To change a breaker, a fitter swings a steel bridge up and away from its toggle. This leaf is the moving half of the hinge at the bridge's end.

Measured from the axis of the hinge pin, which lies along the duct:
- Pin: 2.5 mm in diameter, 32 mm long. It must stay fast in this leaf and turn in the other one.
- Bridge: 32 mm wide. Its underside lies 1.25 mm below the axis and its end 34.5 mm away.
- Mating leaf: three knuckles. The middle one is 5.8 mm long and centred on the pin's length; the outer ones are 6.1 mm long and end flush with the pin.
- Box wall: 3.9 mm beyond the axis.
- Swing: 100°, only during service.
- In use the bridge is pushed along the pin. The operating force is 150 × 105/78 = 202 N; allow half of it at this end.
- Dry indoor air. Make 1,500 a year.

This half of the hinge must hold its pin, pass close to the box wall and reach a bridge that ends 34.5 mm away.

It is 1.21 mm DC01, laser-cut and curled, then zinc plated with the bridge. The thin sheet gives a knuckle 4.9 mm across, which clears the wall by about 1.5 mm. Sheet of 2.66 mm would all but touch it.

Two knuckles, each 5.8 mm long, stand between the three of the mating leaf with 0.6 mm on each side. Their 2.5 mm bore is the pin's own size, so they can be crimped onto it, and the pin turns only in the other leaf.

The flat reaches 48 mm from the pin and laps the bridge's underside by 13.5 mm, enough for spot welds. It keeps the full 32 mm width, because the push along the pin bends it in its own plane: 101 × 34.5/207 = 17 MPa at the bridge's end.

The model, in CadQuery:

```python
"""Bridge leaf."""

from math import cos, radians, sin
import cadquery as cq

THIN = 1.21


def swung(point, about, angle):
    """A point (x, z) turned about another; a positive angle takes what is above toward -x."""
    x, z, a = point[0] - about[0], point[1] - about[1], radians(angle)
    return about[0] + x * cos(a) - z * sin(a), about[1] + x * sin(a) + z * cos(a)


BAIL_W = 32
BAIL_PIN = 2.5

bore = BAIL_PIN
t = THIN
width = 48
length = BAIL_W
count = 5
first = 1

r, pitch = bore / 2, length / count
inner, outer = (0, -r), (0, -r - t)
curl = 360 - 75

# the plate and its curl, in one profile
leaf = (
    cq.Workplane("XZ")
    .moveTo(-width, -r - t)
    .lineTo(*outer)
    .threePointArc(swung(outer, (0, 0), curl / 2), swung(outer, (0, 0), curl))
    .lineTo(*swung(inner, (0, 0), curl))
    .threePointArc(swung(inner, (0, 0), curl / 2), inner)
    .lineTo(-width, -r)
    .close()
    .extrude(length / 2, both=True)
)

# gaps for the other leaf's knuckles
gaps = (
    cq.Workplane("XY")
    .workplane(offset=-bore)
    .pushPoints([(0, (i + 0.5) * pitch - length / 2) for i in range(1 - first, count, 2)])
    .rect(bore + 2 * t + 1, pitch + 0.6)
    .extrude(2 * bore)
)

result = leaf.cut(gaps)
```
